Lower hull and four motor arms of a 92 g indoor quadcopter; 3,000 a year, dry rooms. Origin: rotor centre, belly z 0, nose -y; mm.

- Motors: 8.5 cans at (±43.5, ±43.5), rear face z 5.9. Plug 3.4 x 3.7 x 1.3, on two 0.7 leads, must thread inside uncut.
- Guard clips: tenon 1.7 wide, 5.45 to 6.4 inboard of each motor axis, sole z 10.9, tip z 6.3, 0.4 barb on the motor's side, top z 7.7.
- Lid: seam z 28; 1.4 screws (±10.6, -33.2), bosses end z 25; tail hooks 4 wide, x ±8, catching at z 22.5.
- Battery tray: feet z 2.4 at (±10.6, -27) and (±10.6, 27.5); ribs wedge 30.4 across at z 19.8.
- Sensor board: underside z 4.2; 1.5 holes (7, -12), (-7, 14.8); sensors x 0, y -9, -1.5, 9; the last two, 4.8 and 6.2 across, reach down to z 0.5.
- Camera: 14 square board, front y -30.5, axis z 13.6; bezel spigot 14.28, rim 15, nose face y -41.
- Battery door: 28 wide, z 5.9 to 16, tail y 37; plug and USB, x -8.1 to 11.5, reach z 19.7.
- Four stick-on feet, 6.4 across.
- Knock: 12 N sideways at z 27.6 above a motor.

One moulding keeps four motors square to each other and to the sensors. PC-ABS is tough enough for knocks. The core forms the room; slides form nose, tail and the side windows.

- Walls are 1.5 mm, thinning with draft to about 1.1 at the seam.
- The arms are solid, 4.9 x 4.6 mm. The leads lie in a 1.6 x 1.0 mm groove underneath, held by pinch ribs.
- Each cup's 8.65 mm bore clears the can. Six ribs at 8.40 centre it, and adhesive fills the flutes.
- A 6.4 mm hole under the can and a 4.4 x 2.2 mm window below the arm's root pass the plug.
- The guard's mortise starts 5.6 mm from the axis, outside the cup's 5.3 mm radius, so the ring stays whole above the barb's step. About 1.3 mm of neck remains each side: 12 N x 19.6 mm / 14 mm³ = 17 MPa in bending.
- Lid and tray screws enter from the belly, out of sight.

The model, in CadQuery:

```python
"""Tub."""

import math
import cadquery as cq

MOTOR_XY = 43.5
ROTORS = {
    "front left": (MOTOR_XY, -MOTOR_XY, 28, 1),
    "front right": (-MOTOR_XY, -MOTOR_XY, 106, -1),
    "rear right": (-MOTOR_XY, MOTOR_XY, 28, 1),
    "rear left": (MOTOR_XY, MOTOR_XY, -33, -1),
}
DRAFT = 0.5
THIN = 0.9  # least wall and rib
CRUSH_R = 0.3
PLAY = 0.1  # a side, between mouldings
LEAD_IN = 0.3
BODY_W, NOSE_Y, TAIL_Y, CORNER_R, BELLY_R = 33, -41, 37, 5, 1.8
SEAM_Z = 28
BELLY_LINE_Z, BELLY_STEP = 2.1, 0.2  # the line round the belly
WALL = 1.5
FLOOR = 1.1
ARM_Z0, ARM_Z1, ARM_W, ARM_EDGE_R, ARM_ROOT_R, ARM_TIP_U = 6.8, 11.4, 4.9, 0.9, 0.8, 7.2
ARM_OUTER = ((27, -2.7), (35.4, -3.9))  # where each flare starts, and where it ends in the wall
ARM_INNER = ((30, 2.8), (46.2, 6.9))
CUP_D, CUP_Z0, CUP_Z1, NECK_W, NECK_BLEND_R = 10.6, 5.1, 10.9, 4.6, 3
CUP_HOLE_D = 6.4  # the motor's plug passes this hole in the cup's ledge
GROOVE_W, GROOVE_H, GROOVE_R, GROOVE_US = 1.6, 1.0, 0.4, (9.5, 31, 33.5)  # the arm is solid; the leads lie in a groove under it
PINCH_US, PINCH_W = (11, 20, 29), 1.3  # pairs of ribs that hold the leads in the groove
PORT_Y, PORT_W, PORT_H = 16.2, 4.4, 2.2  # window under each arm, in which the motor's plug turns up between hull and battery tray
GATES, DIMPLE_D, DIMPLE_H = [(s * 19.6, t * 22.1) for s in (1, -1) for t in (1, -1)], 1.8, 0.54  # gate marks, sunk under the arms' roots
PIP_D = 1.2
PIP_H = 0.3
PIP_U = 24.5
PIP_V = 1.6
FOOT_D = 6.4
FOOT_SUNK = 0.2
FEET = [(s * x, y) for x, y in ((11, -21.4), (7.4, 31.4)) for s in (1, -1)]
MOTOR_Z = 5.9
SEAT_BORE, SEAT_LEAD_IN, SEAT_RIBS, SEAT_RIB_ANGLE = 8.65, 0.2, 6, 70
CUP_RIB_D = 8.4  # these centre the can; adhesive fills the flutes between them and takes the knocks
TENON_W = 1.7
MORTISE_U = 5.6
MORTISE_R = 0.4
LEG_PRESS, CATCH_Z = 0.15, 7.8  # the tenon is drawn so far into the mortise's face, so that its barb stays under the ring's step when the leg warps
TENON_U = MORTISE_U - LEG_PRESS
LENS_Z = 13.6
BEZEL_D = 15
BEZEL_BORE = 14.2
BEZEL_SEAT = 0.35
CAMERA_W = 14
CAMERA_Y = -30.5
CAMERA_T = 0.8
CAMERA_RIB_X, CAMERA_RIB_Z, CAMERA_SEAT_X, RIB_ROOT = 5.6, 18, 4, 1.4
SCREW_HOLE_D = 1.6
HEAD_ROOM_D = 3.2
PILLARS, PILLAR_Z = [(s * 10.6, -33.2) for s in (1, -1)], 25  # lid
FRONT_LEG_Y, REAR_LEG_Y, LEG_Z = -27, 27.5, 2.4  # tray, ahead of the cell and below its rear end
LEGS = [(s * 10.6, y) for y in (FRONT_LEG_Y, REAR_LEG_Y) for s in (1, -1)]
HOOK_X, HOOK_W, HOOK_Z0, HOOK_CATCH_Z, BARB = 8, 4, 21.2, 22.5, 0.4
HOOK_ROOM = 0.15  # over the barb, so that it still snaps into its window when lid and tub scatter
CELL_H = 8
SWELL = 0.7
PACK_PLAY = 0.15
COVER_T = 0.5
TRAY_Z = 5.0
DOOR_W = 28
DOOR_Z1 = 19.7
TAIL_VENTS, TAIL_VENT_Z, TAIL_VENT_L = (-3, 0, 3), 24, 4
FLOOR_VENTS, VENT_W, VENT_L = [(s * 11, y) for y in (-8, 2, 12) for s in (1, -1)], 1.4, 6
PAD_FITTED = 1.4
PACK_Z = TRAY_Z + THIN
CELL_Z = PACK_Z + THIN
RIM_Z = CELL_Z + CELL_H + SWELL
PACK_TOP = RIM_Z + COVER_T
BRIDGE_Z = PACK_TOP + PACK_PLAY
SENSOR_T = 0.8
SENSOR_Z = TRAY_Z - SENSOR_T
POSTS = [(7, -12), (-7, 14.8), (-7, -12), (7, 14.8)]
POST_D = 2.2
PEG_D = 1.3
RANGER_Y, FLOW_Y, SONAR_Y = -9, -1.5, 9
RANGER_WINDOW, FLOW_WINDOW_D, SONAR_WINDOW_D = (6, 3.8), 5.6, 7
USB_X, USB_W = 7.2, 8.6  # USB micro-B, reached through the tail
CELL_SOCKET = (11, 5.2, 3.5)
CELL_SOCKET_X = -2.6
NOSE_PLACE = cq.Location((0, NOSE_Y, LENS_Z), (1, 0, 0), 90)


def lean(height, angle=DRAFT):
    return height * math.tan(math.radians(angle))


def arm_place(x, y, z=0):
    """The frame of the arm whose motor stands at x, y: its x is u."""
    return cq.Location((x, y, z), (0, 0, 1), math.degrees(math.atan2(-y, -x)))


ARM_PLACES = [arm_place(x, y) for x, y, _, _ in ROTORS.values()]


def placed(places, body):
    """Copies of the body at points or locations."""
    shape = body.val()
    return cq.Workplane("XY").pushPoints(places).eachpoint(lambda loc: shape.moved(loc))


def turned(*profile):
    """A body of revolution about z, from corners (radius, z)."""
    return cq.Workplane("XZ").polyline(profile).close().revolve(360, (0, 0, 0), (0, 1, 0))


def pin(d, z0, z1, angle=DRAFT):
    """A round boss or core pin, d across at z1 and growing toward its root at z0."""
    return turned((0, z0), (d / 2 + lean(abs(z1 - z0), angle), z0), (d / 2, z1), (0, z1))


def crush_rib(z0, z1):
    """Half sunk in its wall; it runs out toward z1, where the mating piece enters."""
    return turned((0, z0), (CRUSH_R, z0), (CRUSH_R, z1 - math.copysign(LEAD_IN, z1 - z0)), (0.1, z1), (0, z1))


def seat_ribs(d, z0, z1):
    """Sharp ribs in a seat for the can, d across their crests and without draft; they run out toward z1, where the can enters."""
    root, way = SEAT_BORE / 2 + PLAY, math.copysign(1, z1 - z0)
    half = lean(root - d / 2, SEAT_RIB_ANGLE / 2)
    rib = (
        cq.Workplane("XY", origin=(0, 0, z0))
        .polyline([(d / 2, 0), (root, -half), (root, half)])
        .close()
        .extrude(z1 - z0)
        .cut(turned((0, z1), (root + PLAY, z1), (d / 2 - PLAY, z1 - way * (root - d / 2 + 2 * PLAY)), (0, z1 - way)))
    )
    return placed([cq.Location((0, 0, 0), (0, 0, 1), (i + 0.5) * 360 / SEAT_RIBS) for i in range(SEAT_RIBS)], rib)


def tapered(sketch, z0, z1, angle=DRAFT):
    """The sketch at z0, narrowing with its draft up or down to z1."""
    body = cq.Workplane("XY").placeSketch(sketch).extrude(abs(z1 - z0), taper=angle)
    if z1 < z0:
        body = body.mirror("XY")
    return body.translate((0, 0, z0))


def rectangle(x0, x1, y0, y1, r=0):
    sketch = cq.Sketch().rect(abs(x1 - x0), abs(y1 - y0))
    if r:
        sketch = sketch.vertices().fillet(r).reset()
    return sketch.moved(cq.Location(((x0 + x1) / 2, (y0 + y1) / 2, 0)))


def plan(inset):
    return rectangle(-BODY_W / 2 + inset, BODY_W / 2 - inset, NOSE_Y + inset, TAIL_Y - inset, CORNER_R - inset)


def arm():
    """The rear left arm with its neck and cup, in its own frame."""
    outer_tip, inner_tip = cq.Vector(ARM_TIP_U, -ARM_W / 2, 0), cq.Vector(ARM_TIP_U, ARM_W / 2, 0)
    outer, outer_end = [cq.Vector(u, v, 0) for u, v in ARM_OUTER]
    inner, inner_end = [cq.Vector(u, v, 0) for u, v in ARM_INNER]
    outline = cq.Sketch().face(
        cq.Wire.assembleEdges(
            [
                cq.Edge.makeLine(outer_tip, outer),
                cq.Edge.makeTangentArc(outer, outer - outer_tip, outer_end),
                cq.Edge.makeLine(outer_end, inner_end),
                cq.Edge.makeTangentArc(inner, inner - inner_tip, inner_end),
                cq.Edge.makeLine(inner, inner_tip),
                cq.Edge.makeLine(inner_tip, outer_tip),
            ]
        )
    )
    neck_l = ARM_TIP_U + 0.6
    cup_outline = (
        cq.Sketch()
        .circle(CUP_D / 2)
        .push([(neck_l / 2, 0)])
        .rect(neck_l, NECK_W)
        .reset()
        .clean()
        .vertices("<X")
        .fillet(NECK_BLEND_R)
        .reset()
    )
    cup = tapered(cup_outline, ARM_Z0, CUP_Z1, 1).union(tapered(cup_outline, ARM_Z0, CUP_Z0, 1))
    cup = cup.edges("<Z").filter(lambda e: e.Center().x < ARM_TIP_U + 0.3).fillet(0.7)
    cup = cup.edges(">Z").filter(lambda e: e.Center().x < ARM_TIP_U + 0.3).fillet(0.35)
    return (
        tapered(outline, ARM_Z0, ARM_Z1, 1)
        .edges(">Z")
        .filter(lambda e: e.Center().x > ARM_TIP_U + 0.3 and (e.geomType() != "LINE" or e.Center().x < ARM_OUTER[0][0]))
        .fillet(ARM_EDGE_R)
        .union(cup)
    )


def tub_room():
    return tapered(plan(WALL - lean(SEAM_Z + 1 - ARM_Z0)), SEAM_Z + 1, FLOOR).edges("<Z").fillet(BELLY_R - FLOOR)


def mortise(u, flare=0):
    """Seen from above, from u to the arm's tip, where its corners are round."""
    half = TENON_W / 2 + PLAY + flare
    return rectangle(u - flare, ARM_TIP_U - PLAY / 2, -half, half).vertices(">X").fillet(MORTISE_R + flare).reset()


def motor_seat():
    """The ribbed bore for the can and the mortise for the guard's leg, each with its lead-in."""
    r = SEAT_BORE / 2
    mouth = r + lean(CUP_Z1 - SEAT_LEAD_IN - MOTOR_Z)
    lead_in = (
        cq.Workplane("XY")
        .placeSketch(
            mortise(MORTISE_U).moved(cq.Location((0, 0, CUP_Z1 - LEAD_IN))),
            mortise(MORTISE_U, SEAT_LEAD_IN).moved(cq.Location((0, 0, CUP_Z1))),
        )
        .loft()
    )
    return (
        turned((0, MOTOR_Z), (r, MOTOR_Z), (mouth, CUP_Z1 - SEAT_LEAD_IN), (mouth + SEAT_LEAD_IN, CUP_Z1), (mouth + SEAT_LEAD_IN, CUP_Z1 + 1), (0, CUP_Z1 + 1))
        .cut(seat_ribs(CUP_RIB_D, MOTOR_Z, CUP_Z1 - PLAY))
        .union(tapered(mortise(MORTISE_U), CATCH_Z, CUP_Z1, 0))
        .union(lead_in)
    )


def lead_way():
    """Open below: the hole under the motor, the step for the leg's barb, and the groove that passes under both, rises into the arm and runs out before the window."""
    below, roof = CUP_Z0 - 1, ARM_Z0 + GROOVE_H
    rise, fall, end = GROOVE_US
    return (
        cq.Workplane("XZ")
        .polyline([(0, below), (end, below), (end, ARM_Z0), (fall, roof), (rise, roof), (MORTISE_U, MOTOR_Z), (0, MOTOR_Z)])
        .close()
        .extrude(GROOVE_W / 2, both=True)
        .edges()
        .filter(lambda e: abs(e.Center().y) > GROOVE_W / 4 and e.BoundingBox().zmin > below + 1 and e.Center().x > MORTISE_U)
        .fillet(GROOVE_R)
        .union(pin(CUP_HOLE_D, below, MOTOR_Z, 0))
        .union(tapered(mortise(TENON_U - BARB), below, CATCH_Z, 0))
        .cut(placed([(u, s * (PINCH_W / 2 + CRUSH_R)) for u in PINCH_US for s in (1, -1)], crush_rib(roof, ARM_Z0)))
    )


def plug_ports():
    """The two windows in each side's wall."""
    return (
        cq.Workplane("XY", origin=(0, 0, ARM_Z0 - PORT_H / 2))
        .rarray(BODY_W, 2 * PORT_Y, 2, 2)
        .box(2 * (WALL + 0.5), PORT_W, PORT_H)
    )


def screw_wells():
    """The screws of lid and tray go in from the belly."""
    wells = cq.Workplane("XY")
    for places, top in ((PILLARS, PILLAR_Z), (LEGS, LEG_Z)):
        well = pin(HEAD_ROOM_D, -1, top - FLOOR).union(pin(SCREW_HOLE_D, top - FLOOR, top))
        wells = wells.union(placed(places, well))
    return wells


def nose_bore():
    bore = turned((0, -3), (BEZEL_BORE / 2, -3), (BEZEL_BORE / 2, -BEZEL_SEAT), (BEZEL_D / 2 + PLAY, -BEZEL_SEAT), (BEZEL_D / 2 + PLAY, 1), (0, 1))
    return placed([NOSE_PLACE], bore)


def tail_openings():
    """The doorway, which guides the pack and is raised for its plug and the USB socket, the windows in which the lid's hooks catch, and the air outlets."""
    tail = cq.Workplane("XZ", origin=(0, TAIL_Y + 1, 0))
    doorway = rectangle(-DOOR_W / 2 - PACK_PLAY, DOOR_W / 2 + PACK_PLAY, PACK_Z - PLAY, BRIDGE_Z, LEAD_IN)
    sockets = rectangle(CELL_SOCKET_X - CELL_SOCKET[0] / 2 - LEAD_IN, USB_X + USB_W / 2, CELL_Z, DOOR_Z1 + PLAY, LEAD_IN)
    hook_z0, hook_z1 = HOOK_Z0 - PLAY, HOOK_CATCH_Z + HOOK_ROOM
    hooks = tail.pushPoints([(x, (hook_z0 + hook_z1) / 2) for x in (HOOK_X, -HOOK_X)]).rect(HOOK_W + 0.6, hook_z1 - hook_z0).extrude(4)
    vents = tail.pushPoints([(x, TAIL_VENT_Z) for x in TAIL_VENTS]).slot2D(TAIL_VENT_L, VENT_W, 90).extrude(4)
    return (
        tail.placeSketch(doorway)
        .extrude(4)
        .union(tail.placeSketch(sockets).extrude(4))
        .union(hooks)
        .union(vents)
    )


def make_tub():
    back_y = CAMERA_Y + CAMERA_T + PAD_FITTED
    arms = placed([arm_place(MOTOR_XY, MOTOR_XY)], arm()).mirror("YZ", union=True).mirror("XZ", union=True)
    belly = (
        tapered(plan(BELLY_STEP + lean(ARM_Z0 - BELLY_LINE_Z)), BELLY_LINE_Z, 0)
        .edges("<Z")
        .fillet(BELLY_R)
        .union(tapered(plan(0), ARM_Z0, BELLY_LINE_Z))
    )
    tub = (
        tapered(plan(0), ARM_Z0, SEAM_Z)
        .union(arms)
        .edges()
        .filter(lambda e: abs(abs(e.Center().x) - BODY_W / 2) < 0.1 and abs(e.Center().y) < 25 and ARM_Z0 + 0.5 < e.Center().z < ARM_Z1 + 0.1)
        .fillet(ARM_ROOT_R)
        .union(belly)
        .cut(tub_room())
    )
    # Pillars for the lid's screws, seats for the tray's legs, posts for the sensor board
    for places, top in ((PILLARS, PILLAR_Z), (LEGS, LEG_Z)):
        tub = tub.union(placed(places, pin(HEAD_ROOM_D + 2 * THIN, FLOOR / 2, top)))
    tub = tub.union(placed(POSTS, pin(POST_D, FLOOR / 2, SENSOR_Z)))
    tub = tub.union(placed(POSTS[:2], pin(PEG_D, SENSOR_Z, TRAY_Z - PLAY, 3)))
    # The camera's board slides down between two front ribs and a back rib, on to two seats
    for s in (1, -1):
        tub = tub.union(tapered(rectangle(s * CAMERA_RIB_X, s * PILLARS[0][0], CAMERA_Y - RIB_ROOT + 0.05, CAMERA_Y + 0.05), FLOOR / 2, CAMERA_RIB_Z))
        tub = tub.union(tapered(rectangle(s * CAMERA_SEAT_X - RIB_ROOT / 2, s * CAMERA_SEAT_X + RIB_ROOT / 2, CAMERA_Y - 1, back_y + 0.5), FLOOR / 2, LENS_Z - CAMERA_W / 2))
    tub = tub.union(tapered(rectangle(-CAMERA_RIB_X, CAMERA_RIB_X, back_y - 0.1, back_y - 0.1 + RIB_ROOT), FLOOR / 2, CAMERA_RIB_Z))
    tub = tub.cut(screw_wells())
    tub = tub.cut(placed(ARM_PLACES, motor_seat())).cut(placed(ARM_PLACES, lead_way()))
    pips = [arm_place(x, y) * cq.Location((PIP_U, PIP_V, 0)) for x, y, _, sense in ROTORS.values() if sense < 0]
    tub = tub.union(placed(pips, pin(PIP_D, ARM_Z0, ARM_Z0 - PIP_H, 15)))
    tub = tub.cut(placed(GATES, turned((0, ARM_Z0), (DIMPLE_D / 2, ARM_Z0), (0, ARM_Z0 + DIMPLE_H))))
    tub = tub.cut(plug_ports())
    tub = tub.cut(cq.Workplane("XY").pushPoints(FEET).circle(FOOT_D / 2 + PLAY).extrude(FOOT_SUNK))
    tub = tub.cut(nose_bore()).cut(tail_openings())
    # Sensor windows and air inlets in the floor
    w, h = RANGER_WINDOW
    return (
        tub.cut(tapered(rectangle(-w / 2, w / 2, RANGER_Y - h / 2, RANGER_Y + h / 2, 1), 0, FLOOR, 0))
        .cut(cq.Workplane("XY").moveTo(0, FLOW_Y).circle(FLOW_WINDOW_D / 2).extrude(FLOOR))
        .cut(cq.Workplane("XY").moveTo(0, SONAR_Y).circle(SONAR_WINDOW_D / 2).extrude(FLOOR))
        .cut(cq.Workplane("XY").pushPoints(FLOOR_VENTS).slot2D(VENT_L, VENT_W, 90).extrude(FLOOR))
    )


result = make_tub()
```
